- Fixed body of a vertical dosing stage for clean rooms; 200 yearly.
- Datum: screw axis and underside; x right, y back, z up, in mm.
- Host panel at y=11: four M4, x=±16.5, z=54.5/94.5. Side bracket at x=−22: four M2.5, y=±6, z=49/100.
- Rail, 9 wide, at x=32.5, back at y=−2, up to z=155: eight M3 from z=7.5, pitch 20.
- Bearings, z=76.2–84.2, in a sleeve with M18×0.75 and a 15 nose.
- Nut, 17.5 across, enters from below; its bracket, 21 wide, from y=−21.8 to 10.5, runs z=14.9–72.1 in the window.
- Motor plate, underside z=110, end x=22: M4 at (−16.5, 0), 3 mm pin at (−16.5, 6.5), M4 along x at y=4.5, z=114.
- Sensor upright at x=48, y=4.5: M4 at z=74/92, 3 mm pins at z=65/100.
- M5 suction fitting upward at (39.5, 4.5, 155), drawing from beside the nut and behind the slide.
- Thrust 300 N; up to 740 N at the stops (z=10 and 75).

Rail, bearing and host faces must stay true to each other, so one piece of aluminium carries them all. At 200 a year it is milled from plate, without casting tools, and nickel-plated.

The lower window is 22 mm wide and clears the bracket by 0.5 mm a side. R5 reliefs, cut into its side walls, keep its ends flat over 17 mm. The bridge above it is 8.5 mm high. Beside the M18 thread only 2 mm of wall remains front and back, yet as a beam it sees, at the stops, no more than 740 × 22 / 8 / 48 mm³ = 42 MPa. The bearings stand on a floor 1.2 mm thick. The thinnest spot under load is the 0.5 mm of wall between the ends of the two front M2.5 threads and the counterbores of the host's M4 screws.

An 18 mm hole in the bottom bar lets the nut in. A 1.5 mm shoulder places the rail. Air runs through a duct 3 mm wide and 3.2 mm deep in the back, with three mouths at the window and two 1.5 mm ports behind the slide. A shallow recess keeps the duct's cover below the host face.

CAD program (build123d, mm):

```python
"""Frame."""

import math
from build123d import *

UP, DOWN, FRONT, BACK, RIGHT, LEFT = (0, 0, 0), (180, 0, 0), (90, 0, 0), (-90, 0, 0), (0, 90, 0), (0, -90, 0)
ON_BASE = (Align.CENTER, Align.CENTER, Align.MIN)
PITCH = {2: 0.4, 2.5: 0.45, 3: 0.5, 4: 0.7, 5: 0.8}
CLEARANCE = {2.5: 2.9, 3: 3.4, 4: 4.5}
COUNTERBORE = {2.5: 5, 3: 6, 4: 7.5}
LEAD_IN = 0.3
THREAD_LEAD_IN = 0.1
DRILL_POINT = 140
RUN_OUT = 3  # pitches of core hole under a blind thread
REAM_ROOM = 1  # drilled depth under a blind reamed hole
REAM_STOCK = 0.2  # on the diameter
FRAME_HALF, FRAME_T, FRAME_H = 22, 22, 110
FRAME_FRONT, FRAME_BACK = -FRAME_T / 2, FRAME_T / 2
FRAME_RIGHT = 48
TOWER_H = 155
WINDOW_W = 22
WINDOW_SILL, BRIDGE_UNDER, BRIDGE_TOP = 10, 75, 83.5
RELIEF_R, RELIEF_X = 5, 8.5  # cutter reliefs in the windows' corners
RAIL_SEAT = -2
SHOULDER_H = 1.5  # datum for the rail
MOUNT_Z = 74.5  # middle of the mounting holes and of the edge holes
MOUNT_HOLES = [(x, MOUNT_Z + z) for x in (-16.5, 16.5) for z in (-20, 20)]
MOUNT_SINK = 12
EDGE_HOLES = [(y, MOUNT_Z + z) for y in (-6, 6) for z in (-25.5, 25.5)]
EDGE_THREAD = 5
NUT_PASSAGE = 18  # lets the ball nut in from below
SEAT_T, SEAT_BORE = 1.2, 11.2  # the bridge's floor, which the lower bearing's outer ring stands on
BRIDGE_THREAD, BRIDGE_CORE, BRIDGE_REAMED = 3.75, 4.9, 6.8  # depths, for the bearings' retainer
BACK_MID = (RAIL_SEAT + FRAME_BACK) / 2  # middle of the wall behind the rail
POST_SCREW, POST_DOWEL = (-16.5, 0), (-16.5, 6.5)
M4_THREAD = 7.5
DOWEL_D = 3
DOWEL_SEAT = 5
DOWEL_TIGHT = DOWEL_D - 0.02
TOWER_GRIP = 9.5  # under the head of the screw that draws the plate to the tower
UPRIGHT_SCREWS, UPRIGHT_DOWELS = (74, 92), (65, 100)
SUCTION_X = 39.5
SUCTION_THREAD, SUCTION_DEPTH, SUCTION_LINK_D = 9.5, 20, 2.5
DUCT_X, DUCT_TOP, DUCT_W, DUCT_DEPTH = 26.5, 137.5, 3, 3.2
WINDOW_PORTS = (25, 43, 61)  # mouths along the nut's way, 10 from the screw
RAIL_PORTS, RAIL_PORT_D = (55, 95), 1.5  # the carriage covers them over the whole stroke
DUCT_COVER_W, DUCT_COVER_T, DUCT_COVER_R, DUCT_COVER_PLAY = 6, 0.5, 2.8, 0.3
DUCT_RECESS = DUCT_COVER_T + 0.1
RAIL_X = 32.5
RAIL_W = 9
RAIL_PITCH = 20
RAIL_END = 7.5
RAIL_HOLES = [RAIL_END + k * RAIL_PITCH for k in range(8)]
BEARING_LOW = BRIDGE_UNDER + SEAT_T
RETAINER_PILOT = 15
RETAINER_THREAD_D = 18
RETAINER_PITCH = 0.75
PLATE_T = 8


def core(d):
    """Tap drill of a coarse thread."""
    return round(d - PITCH[d], 2)


def pilot(d):
    """Drill before a reamer."""
    return round(d - REAM_STOCK, 1)


def point(d):
    """Height of a drill's point."""
    return d / 2 / math.tan(math.radians(DRILL_POINT / 2))


def turned(profile):
    """A solid of revolution about z, from (radius, z) corners."""
    with BuildPart() as solid:
        with BuildSketch(Plane.XZ):
            with BuildLine():
                Polyline(*profile, close=True)
            make_face()
        revolve(axis=Axis.Z)
    return solid.part


def hole(d, depth, under=(), lead=LEAD_IN):
    """Cuts a hole with a lead-in at each place; under: the (radius, z) corners of what lies below it."""
    wall = [(d / 2 + lead, 0), (d / 2, -lead)] if lead else [(d / 2, 0)]
    corners = [(0, 0), *wall, (d / 2, -depth), *under]
    add(turned(corners + [(0, corners[-1][1])] * (corners[-1][0] > 0)), mode=Mode.SUBTRACT)


def tapped_hole(d, depth, drilled=None):
    drilled = drilled or depth + RUN_OUT * PITCH[d]
    hole(d, depth, [(core(d) / 2, -depth), (core(d) / 2, -drilled), (0, -drilled - point(core(d)))], lead=THREAD_LEAD_IN)


def reamed_hole(d, depth):
    hole(d, depth, [(pilot(d) / 2, -depth), (pilot(d) / 2, -depth - REAM_ROOM), (0, -depth - REAM_ROOM - point(pilot(d)))])


def counterbored_hole(d, sink, depth, sink_d=None, lead=LEAD_IN):
    hole(sink_d or COUNTERBORE[d], sink, [(CLEARANCE[d] / 2, -sink), (CLEARANCE[d] / 2, -depth)], lead)


def block(x, y, z, mode=Mode.ADD):
    """A box between two values of x, of y and of z."""
    with Locations((x[0], y[0], z[0])):
        Box(x[1] - x[0], y[1] - y[0], z[1] - z[0], align=Align.MIN, mode=mode)


def on(way, *places):
    """Places on a face that looks that way."""
    return Locations(*[Location(place, way) for place in places])


def duct_corners(width, end):
    """Outline (x, z, radius) of a band over the duct, with its three branches reaching to x = end."""
    h, r = width / 2, DUCT_COVER_R
    branches = [(x, z + dz, 0) for z in WINDOW_PORTS[::-1] for x, dz in ((DUCT_X - h, h), (end, h), (end, -h), (DUCT_X - h, -h))]
    return [*branches[:-1], (DUCT_X + h, WINDOW_PORTS[0] - h, r), (DUCT_X + h, DUCT_TOP - h, 0), (SUCTION_X + h, DUCT_TOP - h, r), (SUCTION_X + h, DUCT_TOP + h, r), (DUCT_X - h, DUCT_TOP + h, r)]


def duct_band(width, end):
    corners = duct_corners(width, end)
    with BuildSketch(mode=Mode.PRIVATE) as band:
        Polygon(*[corner[:2] for corner in corners], align=None)
        fillet([band.vertices().sort_by_distance((x, z, 0))[0] for x, z, r in corners if r], DUCT_COVER_R)
    return band.sketch


with BuildPart() as frame:
    with BuildSketch(Plane.XZ):
        Polygon((-FRAME_HALF, 0), (FRAME_RIGHT, 0), (FRAME_RIGHT, TOWER_H), (FRAME_HALF, TOWER_H), (FRAME_HALF, FRAME_H), (-FRAME_HALF, FRAME_H), align=None)
        for low, high in ((WINDOW_SILL, BRIDGE_UNDER), (BRIDGE_TOP, FRAME_H)):
            with Locations((0, low)):
                Rectangle(WINDOW_W, high - low, align=(Align.CENTER, Align.MIN), mode=Mode.SUBTRACT)
        for z, way in ((WINDOW_SILL, 1), (BRIDGE_UNDER, -1), (BRIDGE_TOP, 1)):
            with Locations((0, z + way * RELIEF_R / 2)):  # the corners give way to the reliefs
                Rectangle(WINDOW_W, RELIEF_R)
            with Locations((0, z + way * RELIEF_R)):
                SlotCenterToCenter(2 * RELIEF_X, 2 * RELIEF_R, mode=Mode.SUBTRACT)
    extrude(amount=FRAME_T / 2, both=True)
    # rail channel, with the rail's shoulder
    block((FRAME_HALF, FRAME_RIGHT), (FRAME_FRONT, RAIL_SEAT - SHOULDER_H), (0, TOWER_H), Mode.SUBTRACT)
    block((RAIL_X - RAIL_W / 2, FRAME_RIGHT), (FRAME_FRONT, RAIL_SEAT), (0, TOWER_H), Mode.SUBTRACT)
    with on(FRONT, *[(RAIL_X, RAIL_SEAT, z) for z in RAIL_HOLES]):
        hole(3, FRAME_BACK - RAIL_SEAT, lead=THREAD_LEAD_IN)
    # holes for the host
    with on(FRONT, *[(x, FRAME_FRONT, z) for x, z in MOUNT_HOLES]):
        counterbored_hole(4, MOUNT_SINK, FRAME_T)
    with on(LEFT, *[(-FRAME_HALF, y, z) for y, z in EDGE_HOLES]):
        tapped_hole(2.5, EDGE_THREAD)
    # thread, pilot bore and floor for the fixed bearing, and the ball nut's way in
    room = (RETAINER_THREAD_D - RETAINER_PITCH) / 2
    with on(UP, (0, 0, BRIDGE_TOP)):
        Cylinder(RETAINER_THREAD_D / 2 + THREAD_LEAD_IN, RELIEF_R, align=ON_BASE, mode=Mode.SUBTRACT)
        hole(RETAINER_THREAD_D, BRIDGE_THREAD, [(room, -BRIDGE_THREAD), (room, -BRIDGE_CORE)], lead=THREAD_LEAD_IN)
        hole(pilot(RETAINER_PILOT), BRIDGE_TOP - BEARING_LOW, lead=0)
    with on(UP, (0, 0, BRIDGE_TOP - BRIDGE_CORE)):
        hole(RETAINER_PILOT, BRIDGE_REAMED - BRIDGE_CORE)
    with on(UP, (0, 0, BEARING_LOW)):
        hole(SEAT_BORE, SEAT_T, lead=0)
    with on(DOWN, (0, 0, 0)):
        hole(NUT_PASSAGE, WINDOW_SILL + RELIEF_R)
    # fastening of the motor plate
    with on(UP, (*POST_SCREW, FRAME_H)):
        tapped_hole(4, M4_THREAD)
    with on(UP, (*POST_DOWEL, FRAME_H)):
        reamed_hole(DOWEL_TIGHT, DOWEL_SEAT)
    with on(RIGHT, (FRAME_RIGHT, BACK_MID, FRAME_H + PLATE_T / 2)):
        counterbored_hole(4, FRAME_RIGHT - FRAME_HALF - TOWER_GRIP, FRAME_RIGHT - FRAME_HALF)
    # fastening of the upright
    with on(RIGHT, *[(FRAME_RIGHT, BACK_MID, z) for z in UPRIGHT_SCREWS]):
        tapped_hole(4, M4_THREAD)
    with on(RIGHT, *[(FRAME_RIGHT, BACK_MID, z) for z in UPRIGHT_DOWELS]):
        reamed_hole(DOWEL_TIGHT, DOWEL_SEAT)
    # extraction: the duct and the recess of its cover, the ports behind the carriage, and the bore to the top of the tower
    back = Plane.XZ.offset(-FRAME_BACK)
    extrude(back * duct_band(DUCT_COVER_W + DUCT_COVER_PLAY, 0), amount=DUCT_RECESS, dir=(0, -1, 0), mode=Mode.SUBTRACT)
    with BuildSketch(back) as duct:
        with Locations((DUCT_X, (WINDOW_PORTS[0] + DUCT_TOP) / 2)):
            SlotCenterToCenter(DUCT_TOP - WINDOW_PORTS[0], DUCT_W, rotation=90)
        for x, z in ((SUCTION_X, DUCT_TOP), *[(0, z) for z in WINDOW_PORTS]):
            with Locations(((x + DUCT_X) / 2, z)):
                SlotCenterToCenter(abs(x - DUCT_X), DUCT_W)
    extrude(duct.sketch, amount=DUCT_DEPTH, mode=Mode.SUBTRACT)
    with on(BACK, *[(DUCT_X, FRAME_BACK, z) for z in RAIL_PORTS]):
        hole(RAIL_PORT_D, FRAME_T, lead=0)
    with on(BACK, (SUCTION_X, FRAME_BACK - DUCT_DEPTH, DUCT_TOP)):
        hole(SUCTION_LINK_D, FRAME_BACK - DUCT_DEPTH - BACK_MID, lead=0)
    with on(UP, (SUCTION_X, BACK_MID, TOWER_H)):
        tapped_hole(5, SUCTION_THREAD, SUCTION_DEPTH)

result = frame.part
```
